In a bicycle friction drive, 300 a year, this toothed segment stands still while a steel worm travels along it and swings the motor 30° onto the tire. From the centre of the 7.96 mm pivot pin that it sits on, the upright worm (single start, right-handed, module 1.5, pitch diameter 18 mm) lies 42 mm ahead, meshes level with the pin at rest and moves downward; a 5 mm dowel 10.8 mm behind and 4.8 mm below locks the segment in a fork 8.2 mm wide; a ceiling lies 7.6 mm above; and from 22 mm outward a cover runs parallel to the ray 36° below forward, 0.6 mm beyond it. The drive stalls at 8 N m about the pin, and the greased teeth must mesh with little play.

The worm's distance leaves a pitch radius of 42 - 9 = 33 mm, which at module 1.5 is a 44-tooth wheel. A swing of 30° uses 3.7 tooth pitches, so six teeth are enough: the one in mesh at rest, four below it and one above.

At stall the teeth carry 8,000 / 33 = 242 N. With a thickness of 8 mm, which just fits the fork, the root stress is about 242 / (8 x 1.5 x 0.4) = 50 MPa. Phosphor bronze stands that and slides well on a steel worm.

The blank is cut from sheet by laser. The pin's bore is reamed to 8.03 mm and the dowel's to 5.02 mm, and the teeth are then hobbed about the bore, so that they run true to it. They slant by the worm's lead angle of 4.8°.

The top edge stops 7 mm above the pin, 0.6 mm under the ceiling. From 22 mm outward, where the cover begins, the lower end follows the 36° ray and clears the cover by the same amount. Only further in does it bulge. If the bulge began at 28 mm, it would come within about 0.1 mm of the cover. That is too little: a laser-cut edge in 8 mm bronze strays by 0.1 to 0.2 mm, so it could rub on the cover at rest.

The model, in CadQuery:

```python
"""Sector."""

import math
import cadquery as cq

SIDES = (-1, 1)
LEAD_IN = 0.4
SLIP = 0.02  # how far a dowel's sliding seat is over size


def polar(centre, radius, angle):
    """The point at that radius and angle from a centre, in the centre's plane."""
    return centre[0] + radius * math.cos(math.radians(angle)), centre[1] + radius * math.sin(math.radians(angle))


PIVOT = (89, 71)  # pressure pivot
CASE_H = 78
LOBE_R = CASE_H - PIVOT[1]
PIN_D = 8
STOP_AT = (99.8, 66.2)
STOP_D = 5
WORM_MODULE = 1.5
SECTOR_TEETH = 44
WORM_PITCH_D = 18
SECTOR_T = 8
SECTOR_CUT = range(-4, 2)
LEAD_ANGLE = math.degrees(math.atan(WORM_MODULE / WORM_PITCH_D))


def tooth_outline(module, teeth, backlash, way):
    """One involute tooth of 20 degrees pressure angle, pointing that way: root, flank, tip, flank, root."""
    pitch = module * teeth / 2
    base, root, tip = pitch * math.cos(math.radians(20)), pitch - 1.25 * module, pitch + module
    involute = lambda r: math.degrees(math.tan(math.acos(base / r)) - math.acos(base / r))
    half = lambda r: math.degrees((math.pi * module / 2 - backlash) / (2 * pitch)) + involute(pitch) - involute(max(r, base))
    radii = [max(root, base) + (tip - max(root, base)) * k / 4 for k in range(5)]
    flanks = [[polar((0, 0), r, way + s * half(r)) for r in radii] for s in SIDES]
    foot = [polar((0, 0), root - 0.5, way + s * half(root)) for s in SIDES]
    return (
        cq.Workplane("XY")
        .spline(flanks[0])
        .threePointArc(polar((0, 0), tip, way), flanks[1][-1])
        .spline(flanks[1][::-1])
        .lineTo(*foot[1])
        .lineTo(*foot[0])
        .close()
        .val()
    )


SECTOR_PITCH = 360 / SECTOR_TEETH
SECTOR_TIP_R, SECTOR_ROOT_R = WORM_MODULE * (SECTOR_TEETH / 2 + 1), WORM_MODULE * (SECTOR_TEETH / 2 - 1.25)
SECTOR_STOP = (STOP_AT[0] - PIVOT[0], STOP_AT[1] - PIVOT[1])
SECTOR_BACKLASH, SECTOR_BORE = 0.1, PIN_D + 0.03


def sector_blank():
    """The sector before hobbing, about the pivot; the mesh lies at 180 degrees."""
    first, last = (180 - SECTOR_PITCH * k for k in (SECTOR_CUT[-1] + 0.36, SECTOR_CUT[0] - 0.4))
    rim = [polar((0, 0), SECTOR_TIP_R, a) for a in (first, 190, last)]
    # From 22 outward the lower end follows a ray, which keeps it clear of the cover
    back = [polar((0, 0), 22, last), (-13, -10.5), (0, -9), (SECTOR_STOP[0] + 4.6, -9), (SECTOR_STOP[0] + 4.6, 0), (5, LOBE_R), (-24, LOBE_R)]
    return (
        cq.Workplane("XY")
        .moveTo(*rim[0])
        .threePointArc(rim[1], rim[2])
        .polyline(back, includeCurrent=True)
        .close()
        .extrude(SECTOR_T)
        .edges("|Z")
        .filter(lambda e: math.hypot(e.Center().x, e.Center().y) < SECTOR_ROOT_R)
        .fillet(3)
    )


twist = math.degrees(SECTOR_T * math.tan(math.radians(LEAD_ANGLE)) / (WORM_MODULE * SECTOR_TEETH / 2))
sector = sector_blank().intersect(cq.Workplane("XY").circle(SECTOR_ROOT_R).extrude(SECTOR_T))
for k in SECTOR_CUT:  # helical, right-handed like the worm
    ends = [
        tooth_outline(WORM_MODULE, SECTOR_TEETH, SECTOR_BACKLASH, 180 - k * SECTOR_PITCH + s * twist / 2).moved(cq.Location((0, 0, z)))
        for s, z in zip(SIDES, (0, SECTOR_T))
    ]
    sector = sector.union(cq.Workplane(obj=cq.Solid.makeLoft(ends, True)))

# Bores drawn up from the underside, with a lead-in chamfer there
for place, d in (((0, 0), SECTOR_BORE), (SECTOR_STOP, STOP_D + SLIP)):
    sector = sector.copyWorkplane(cq.Workplane("YX", origin=(*place, 0))).cskHole(d, d + 2 * LEAD_IN, 90)

result = sector
```
